The body of a prize crane's trolley, 8,000 a year. Origin: top of the floor, on the hoist line; x right, y rearward, z up, in mm.
- Four 16 mm flanged bearings at y −75 and 95, z 90; outer faces 114 apart, wheels outside.
- Drive motor inside, at the right: shaft at y 40, z 90; M4 screws at y 10 and 52, z 76 and 104.
- Under the floor: telescope flange, four M4 on a 50 mm circle; a 12 mm guide pressed in at the origin.
- On the floor: hoist, M4 at x −31, y −24 and 66; circuit board, M3 at x ±46, y −94 and −46.
- Both sides, outside: rail keepers, M4 at y −2 and 22, z 49.
- Left side: end switches, M2 pairs 9.5 apart round y −86 and 106, z 58; cable clip, M4 at y 14, z 10.
- Cord socket, 9 mm, at x 17, y 105.
- Carries 44 N; roof at z 180.

Everything mounts on a floor or on two upright sides, so the frame is one U of 2 mm steel, blanked and bent. One piece keeps the two sides' bearing seats related, and they are reamed in line after bending, to 15.99 mm for a press fit.

The U is 114 mm wide outside, as the bearings ask. Its length of 220 mm takes in the board's screws at the front and the switch at the rear. The sides rise 112 mm, which leaves 14 mm of metal above the bearing seats. Both ends stay open, so the board can slide in and out at the front.

Threads in 2 mm sheet would be short. The M4 holes for flange, keepers and clip therefore get drawn collars 1.7 mm high, for 3.7 mm of thread and no loose nuts. Hoist and board are screwed on from below, through plain clearance holes.

Each side has two openings of 56 by 40 mm, which let fingers and tools reach the inside.

CAD program (FreeCAD, mm):

```python
"""Trolley frame."""

import math
import FreeCAD as App
import Part
from FreeCAD import Vector

CLEAR = {2: 2.4, 3: 3.4, 4: 4.5, 6: 6.6, 8: 8.4}  # clearance holes by thread
TAP_COLLAR = {2: 0.8, 3: 1.3, 4: 1.7}  # drawn round tapped holes in sheet, which then hold more thread than a nut
SOCKET_HOLE = 9.1
FLANGE_SCREWS = [(25, 0), (0, 25), (-25, 0), (0, -25)]
SHEET_T = 2
WHEELBASE = 170
MOTOR_S = 30
BEARING_D = 16
BEARING_SEAT = BEARING_D - 0.01
KEEPER_SCREWS = [(-12, -41), (12, -41)]
SWITCH_IN = 14
SWITCH_PITCH = 9.5
TRAVEL_MOTOR = dict(box=(20, 38, 40, 26), can=(31, 57), thread=4, holes=[(x, y) for x in (12, -30) for y in (-14, 14)], shaft=(8, 3, 28))
P_CLIP_ARM = 10
TROLLEY_W, TROLLEY_L, TROLLEY_H, TROLLEY_MID, AXLE_UP = 114, 220, 112, 10, 90
TROLLEY_SWITCH_UP, CORD_OUTLET, TROLLEY_CLIP = 58, (17, 105), ((6, -80), 180)
HAND_HOLES, HAND_HOLE = [(-62, -58), (62, -58)], (56, 40)
HOIST_SCREWS = [(-31, -24), (-31, 66)]
PLUNGER_SEAT_D = 12
DRIVE_BOARD_Y = -70
DRIVE_BOARD_SCREWS = [(x, y) for x in (-46, 46) for y in (-24, 24)]
UP = Vector(0, 0, 1)


def holes(*sets):
    """Cylinders through the sheet and its collars: each set is a diameter and its places."""
    reach = 2 * SHEET_T
    return [Part.makeCylinder(diameter / 2, 2 * reach, Vector(x, y, -reach)) for diameter, places in sets for x, y in places]


def tap_collars(thread, t, places, z):
    """Solid collars that stand on z, to be drilled with the sheet."""
    return [Part.makeCylinder((thread + t) / 2, TAP_COLLAR[thread], Vector(x, y, z)) for x, y in places]


def hand_hole(x, y):
    width, height = HAND_HOLE
    reach = 2 * SHEET_T
    box = Part.makeBox(width, height, 2 * reach, Vector(x - width / 2, y - height / 2, -reach))
    return box.makeFillet(8, [e for e in box.Edges if abs(e.CenterOfMass.z) < 1e-6])


def trough(width, length, height, radius):
    """A block along y, its two long lower edges rounded."""
    box = Part.makeBox(width, length, height, Vector(-width / 2, -length / 2, 0))
    lower = [e for e in box.Edges if abs(e.CenterOfMass.z) < 1e-6 and abs(e.CenterOfMass.y) < 1e-6]
    return box.makeFillet(radius, lower)


def channel(width, length, height, t):
    """A U of sheet that opens upward, its outside on the origin; the bends have an inner radius of t."""
    inside = trough(width - 2 * t, length, height, t).translated(Vector(0, 0, t))
    return trough(width, length, height, 2 * t).cut(inside)


def turned(point, degrees):
    c, s = math.cos(math.radians(degrees)), math.sin(math.radians(degrees))
    return (point[0] * c - point[1] * s, point[0] * s + point[1] * c)


def pattern(points, origin, degrees=0):
    return [(origin[0] + x, origin[1] + y) for x, y in (turned(p, degrees) for p in points)]


def switch_holes(switches):
    return [p for place, turn, _ in switches for p in pattern([(-SWITCH_PITCH / 2, 0), (SWITCH_PITCH / 2, 0)], place, turn)]


def end_switches(length, height):
    """The two switches inside a wall, their rollers up and toward its ends: place, turn and hand."""
    return [((way * (length / 2 - SWITCH_IN), height), 0, way) for way in (1, -1)]


def clip_screw(place, turn):
    return pattern([(P_CLIP_ARM, 0)], place, turn)[0]


def running_gear_holes(motor):
    bearings = (BEARING_SEAT, [(-WHEELBASE / 2, 0), (WHEELBASE / 2, 0)])
    drive = [(10, [(MOTOR_S, 0)]), (CLEAR[4], pattern(TRAVEL_MOTOR["holes"], (MOTOR_S, 0)))]
    return holes(bearings, (4, KEEPER_SCREWS), *(drive if motor else []))


def side_plane(origin, outward):
    """An upright placement whose z points outward and whose y points up."""
    return App.Placement(Vector(*origin), App.Rotation(UP.cross(outward), UP, outward, "ZXY"))


TROLLEY_SIDES = [side_plane((way * TROLLEY_W / 2, TROLLEY_MID, AXLE_UP), Vector(way, 0, 0)) for way in (1, -1)]
TROLLEY_SWITCHES = end_switches(TROLLEY_L, TROLLEY_SWITCH_UP - AXLE_UP)
TROLLEY_CLIP_SCREW = clip_screw(*TROLLEY_CLIP)

frame = channel(TROLLEY_W, TROLLEY_L, TROLLEY_H + SHEET_T, SHEET_T).translated(Vector(0, TROLLEY_MID, -SHEET_T))
top_corners = [e for e in frame.Edges if abs(e.CenterOfMass.z - TROLLEY_H) < 1e-6 and abs(e.Length - SHEET_T) < 1e-6]
frame = frame.makeFillet(8, top_corners)

collars = tap_collars(4, SHEET_T, FLANGE_SCREWS, 0)
board = pattern(DRIVE_BOARD_SCREWS, (0, DRIVE_BOARD_Y))
cuts = holes((PLUNGER_SEAT_D, [(0, 0)]), (4, FLANGE_SCREWS), (CLEAR[4], HOIST_SCREWS), (SOCKET_HOLE, [CORD_OUTLET]), (CLEAR[3], board))
for side, motor in zip(TROLLEY_SIDES, (True, False)):
    side_cuts = running_gear_holes(motor) + [hand_hole(x, y) for x, y in HAND_HOLES]
    if not motor:
        side_cuts += holes((2, switch_holes(TROLLEY_SWITCHES)), (4, [TROLLEY_CLIP_SCREW]))
    side_collars = tap_collars(4, SHEET_T, KEEPER_SCREWS + ([] if motor else [TROLLEY_CLIP_SCREW]), -SHEET_T - TAP_COLLAR[4])
    cuts += [s.transformed(side.toMatrix()) for s in side_cuts]
    collars += [s.transformed(side.toMatrix()) for s in side_collars]

frame = frame.fuse(collars).cut(cuts).removeSplitter()

result = frame
Part.show(result)
```
